A robot lifts bare circuit-board panels of 2 kg at up to 2 g with ten suction cups, and this plate joins them to its wrist; operators aim by eye, so it should hide little of the panel. From its centre (x, y) it meets a spacer 60 across with a 31.2 pilot, four M6 screws at 45° on a 50 circle that clamp with 10 kN in all through an aluminium ring under the plate, 68 across with a 32 bore, and 6 mm dowels at 0° and 165° on a 46 circle; cup arms on M6 screws at (±110, ±200) and at (±132, 0 and ±141); and push-off cylinders of up to 52 N each, with 6 mm rods at (138, −100) and (−138, 100), each on two M4 screws at (−8.5, −8.5) and (8.5, 8.5) from its rod. M4 holes are also needed for air fittings at (±35, ±31) and (0, −54), and for a hose tie at (−66, −60). 600 a year.

Visibility settles both form and material. The plate is an H, 316 x 430, with a web 150 wide and two rails of 62, so the middle of each end is open. The rest is clear green acrylic, which the operator can look through.

At 10 thick it weighs about 1 kg. A cup carries 4 N at 2 g; the outer two on a rail give about 1.1 N m at the web, and a stress near 1 MPa. A push-off cylinder bends the plate more: its 52 N, 108 mm out from the spacer's edge, give 5.6 N m on the web, or about 2.2 MPa. The inner corners have a 70 mm radius, as acrylic cracks from sharp ones.

Clamping matters more. 10 kN on the spacer's face, about 1,850 mm² after its holes, is 5.4 MPa, and I allow acrylic 10 for good. The ring under the plate is wider and presses less, but it must not be left out: bare screw heads would press with about 56 MPa.

A laser cuts the outline, the 31.5 centre hole and the 9 mm rod holes without a die. Screw and dowel holes are drilled and reamed in a jig. The dowels are not opposite each other, so the frame fits one way only.

The part in CadQuery (millimetres):

```python
"""Frame plate."""

import math

import cadquery as cq

DOWEL_PLAY = 0.02  # of a dowel in the piece that it locates
CLEARANCE = {2: 2.4, 2.5: 2.9, 3: 3.4, 4: 4.5, 5: 5.5, 6: 6.6, 8: 9}
ISO_RECESS = 31.5
ISO_CIRCLE = 50
ISO_DOWEL = 6
FRAME_DOWEL_CIRCLE = 46
FRAME_DOWEL_ANGLES = (0, 165)
FRAME = 10
FRAME_X, FRAME_Y, RAIL, WEB_Y, WEB_ROUND = 158, 215, 62, 75, 70
ARM_REACH = 92
END_CUP, SIDE_CUP = (110, 292), (224, 141)
HOSE_D = 6
PUSHER_AT = (138, -100)
PUSHER_ROD = 6
PUSHER_HOLES = 17
MANIFOLD_X = 48
MANIFOLD_SIDE = 16
MANIFOLD_HOLES = 62
TEE_Y = -66
TEE_D = 12
TRUNK_TIE_X = -66


def both_halves(places):
    return [(half * x, half * y) for half in (1, -1) for x, y in places]


ARM_SCREWS = both_halves(
    [(END_CUP[0], k * (END_CUP[1] - ARM_REACH)) for k in (-1, 1)]
    + [(SIDE_CUP[0] - ARM_REACH, k * SIDE_CUP[1]) for k in (-1, 0, 1)]
)
PUSHERS = both_halves([PUSHER_AT])
PUSHER_SCREWS = both_halves(
    [(PUSHER_AT[0] + k * PUSHER_HOLES / 2, PUSHER_AT[1] + k * PUSHER_HOLES / 2) for k in (-1, 1)]
)
MANIFOLD_SCREWS = both_halves(
    [(MANIFOLD_X - MANIFOLD_SIDE / 2 - 5, k * MANIFOLD_HOLES / 2) for k in (-1, 1)]
)
TEE_SCREW = (0, TEE_Y + TEE_D)
TRUNK_TIE_HOLE = (TRUNK_TIE_X, TEE_Y + HOSE_D)
FRAME_DOWELS = [
    (FRAME_DOWEL_CIRCLE / 2 * math.cos(math.radians(angle)), FRAME_DOWEL_CIRCLE / 2 * math.sin(math.radians(angle)))
    for angle in FRAME_DOWEL_ANGLES
]

openings = (
    cq.Workplane("XY")
    .pushPoints([(0, WEB_Y + FRAME_Y), (0, -WEB_Y - FRAME_Y)])
    .rect(2 * (FRAME_X - RAIL), 2 * FRAME_Y)
    .extrude(FRAME)
    .edges("|Z")
    .fillet(WEB_ROUND)
)

result = (
    cq.Workplane("XY")
    .rect(2 * FRAME_X, 2 * FRAME_Y)
    .extrude(FRAME)
    .edges("|Z")
    .fillet(8)
    .cut(openings)
    .faces(">Z")
    .workplane(origin=(0, 0, 0))
    .pushPoints([(0, 0)])
    .hole(ISO_RECESS)
    .pushPoints(PUSHERS)
    .hole(PUSHER_ROD + 3)
    .polarArray(ISO_CIRCLE / 2, 45, 360, 4)
    .hole(CLEARANCE[6])
    .pushPoints(ARM_SCREWS)
    .hole(CLEARANCE[6])
    .pushPoints(PUSHER_SCREWS + MANIFOLD_SCREWS + [TEE_SCREW, TRUNK_TIE_HOLE])
    .hole(CLEARANCE[4])
    .pushPoints(FRAME_DOWELS)
    .hole(ISO_DOWEL + DOWEL_PLAY)
)
```
